This container holds at least 100 loose 40 mm balls (up to 3.2 N) above an indoor ball feeder and lets them run down to a stirrer, while the player can see how many are left. Measured from the feeder's axis and the collar's top, the seat is flat between radii 74.4 and 75.6, with the collar 0.6 mm lower inside it; four hooks at 55°, 145°, 235° and 325° stand inside it, 12 mm wide, with necks out to radius 70.4 and lips out to 73.3, whose undersides are 2.4 mm up; the stirrer sweeps radius 66.2 from 12 to 33 mm up; and a column stands 142.7 mm away on one side. The buyer fits it by hand after parcel shipping, and 20,000 are made a year.

Smoked polycarbonate shows the balls and takes knocks in a parcel; it is injection moulded with a wall of about 2.2 mm. The rim's radius is 140 mm, 2.7 mm short of the column. A steep neck surrounds the stirrer, a cone at 33° runs the balls into it, and a steep upper wall gives the volume. At 166 mm high it holds about 6.5 L, or 110 balls at a packing of 0.57.

The foot's flange has an inner radius of 70.9 mm, which clears the corners of the hooks' necks by 0.2 mm. Four 14° notches drop over the hooks, which span about 10°, and a 25° twist brings the flange under their lips. A lug then stops the twist at each hook, and a second lug bars turning the wrong way. A 0.7 mm pip on a finger, cut free by a slit, clicks in behind each hook, so no tool or loose part is needed.

CAD program (FreeCAD, mm):

```python
"""Bowl. Origin on the feeder's axis, 101 mm below the collar's top."""

import math
import FreeCAD as App
import Part
from FreeCAD import Vector

RIB = 2.0
COLLAR_Z = 101
HOOK_ANGLE = 55
HOOK_W = 12
HOOK_R = 73.3
TWIST = 25
BOWL_WALL, RIM_R, RIM_Z, FLANGE_R = 2.2, 140, 267, 70.9
BOWL_FOOT_R = 76.4
BOWL_CORNERS = ((82.5, 147, 10), (131, 179, 26), (134, 248, 40))
NOTCH_ARC, LUG_ARC, FINGER_ARC, SLIT_W, PIP_R, PIP_H = 14, 2.5, 10.8, 1.1, 2.5, 0.7
ORIGIN, AXIS = Vector(0, 0, 0), Vector(0, 0, 1)


def polar(radius, angle, z):
    return Vector(radius * math.cos(math.radians(angle)), radius * math.sin(math.radians(angle)), z)


HOOK_ARC = 2 * math.degrees(math.asin(HOOK_W / 2 / FLANGE_R))


def sector(r0, r1, start, arc, z0, z1):
    """A piece of a ring, from z0 to z1."""
    middle, end = start + arc / 2, start + arc
    wire = Part.Wire([
        Part.LineSegment(polar(r0, start, z0), polar(r1, start, z0)).toShape(),
        Part.Arc(polar(r1, start, z0), polar(r1, middle, z0), polar(r1, end, z0)).toShape(),
        Part.LineSegment(polar(r1, end, z0), polar(r0, end, z0)).toShape(),
        Part.Arc(polar(r0, end, z0), polar(r0, middle, z0), polar(r0, start, z0)).toShape(),
    ])
    return Part.Face(wire).extrude(Vector(0, 0, z1 - z0))


def fillet_polyline(points, radii):
    """The edges of an open polyline with a rounded corner at each inner point."""
    edges = []
    last = points[0]
    for before, corner, after, radius in zip(points, points[1:], points[2:], radii):
        back = (before - corner).normalize()
        ahead = (after - corner).normalize()
        half = back.getAngle(ahead) / 2
        inward = (back + ahead).normalize()
        setback = radius / math.tan(half)
        start, end = corner + back * setback, corner + ahead * setback
        middle = corner + inward * (radius / math.sin(half) - radius)
        edges.append(Part.LineSegment(last, start).toShape())
        edges.append(Part.Arc(start, middle, end).toShape())
        last = end
    edges.append(Part.LineSegment(last, points[-1]).toShape())
    return edges


def bowl_section():
    foot, rim = Vector(BOWL_FOOT_R, 0, COLLAR_Z), Vector(RIM_R - 0.6, 0, RIM_Z - 2)
    corners = [Vector(r, 0, z) for r, z, _ in BOWL_CORNERS]
    outer = fillet_polyline([foot, *corners, rim], [c[2] for c in BOWL_CORNERS])
    # The inner wall follows the outer one; where the wall lies flatter it rises to keep its thickness
    inside = [c + Vector(-BOWL_WALL, 0, rise) for c, rise in zip(corners, (1.4, 1.3, 0.3))]
    radii = [c[2] + way * BOWL_WALL for c, way in zip(BOWL_CORNERS, (1, -1, 1))]
    inner_foot = Vector(BOWL_FOOT_R - BOWL_WALL + 0.2, 0, COLLAR_Z + BOWL_WALL)
    inner_rim = Vector(RIM_R - 3, 0, RIM_Z - 1.5)
    inner = fillet_polyline([inner_rim, *reversed(inside), inner_foot], radii[::-1])
    collar = Part.makePolygon([
        inner_foot,
        Vector(FLANGE_R, 0, COLLAR_Z + BOWL_WALL),
        Vector(FLANGE_R, 0, COLLAR_Z),
        foot,
    ]).Edges
    rim_edge = Vector(RIM_R, 0, RIM_Z - 1.5)
    lip = [
        Part.LineSegment(rim, rim_edge).toShape(),
        Part.Arc(rim_edge, Vector(RIM_R - 1.5, 0, RIM_Z), inner_rim).toShape(),
    ]
    return Part.Face(Part.Wire(outer + lip + inner + collar))


def make_pip(angle, z):
    """The top of a lying cylinder, standing PIP_H above z."""
    x = FLANGE_R + 0.2
    half = math.sqrt(PIP_R ** 2 - (PIP_R - PIP_H) ** 2)
    left, top, right = Vector(x, -half, z), Vector(x, 0, z + PIP_H), Vector(x, half, z)
    wire = Part.Wire([Part.Arc(left, top, right).toShape(), Part.LineSegment(right, left).toShape()])
    pip = Part.Face(wire).extrude(Vector(HOOK_R - FLANGE_R - 0.7, 0, 0))
    return pip.rotated(ORIGIN, AXIS, angle)


def make_bowl():
    flange_top, tip = COLLAR_Z + BOWL_WALL, HOOK_ANGLE - HOOK_ARC / 2 + 0.15
    bowl = bowl_section().revolve(ORIGIN, AXIS, 360)

    notch = sector(FLANGE_R - 1, HOOK_R + 0.7, HOOK_ANGLE - TWIST - NOTCH_ARC / 2, NOTCH_ARC, COLLAR_Z, flange_top + 1)
    # One lug stops the twist past each hook, and one at the notch's other edge bars the wrong way
    lugs = [
        sector(FLANGE_R, HOOK_R + 1.8, start, LUG_ARC, flange_top - 0.5, flange_top + RIB)
        for start in (HOOK_ANGLE + HOOK_ARC / 2 + 0.1, HOOK_ANGLE - TWIST - NOTCH_ARC / 2 - LUG_ARC)
    ]
    # A pip on a springy finger clicks in behind the hook
    pip = make_pip(tip - 1.5, flange_top)
    slit = sector(HOOK_R - 0.1, HOOK_R - 0.1 + SLIT_W, tip - FINGER_ARC, FINGER_ARC + 0.9, COLLAR_Z, flange_top)
    slit = slit.fuse(sector(FLANGE_R - 1, HOOK_R, tip, 0.9, COLLAR_Z, flange_top)).removeSplitter()

    turns = (0, 90, 180, 270)
    bowl = bowl.cut([notch.rotated(ORIGIN, AXIS, turn) for turn in turns])
    bowl = bowl.fuse([s.rotated(ORIGIN, AXIS, turn) for turn in turns for s in (*lugs, pip)])
    bowl = bowl.cut([slit.rotated(ORIGIN, AXIS, turn) for turn in turns])
    return bowl.removeSplitter()


result = make_bowl()
Part.show(result)
```
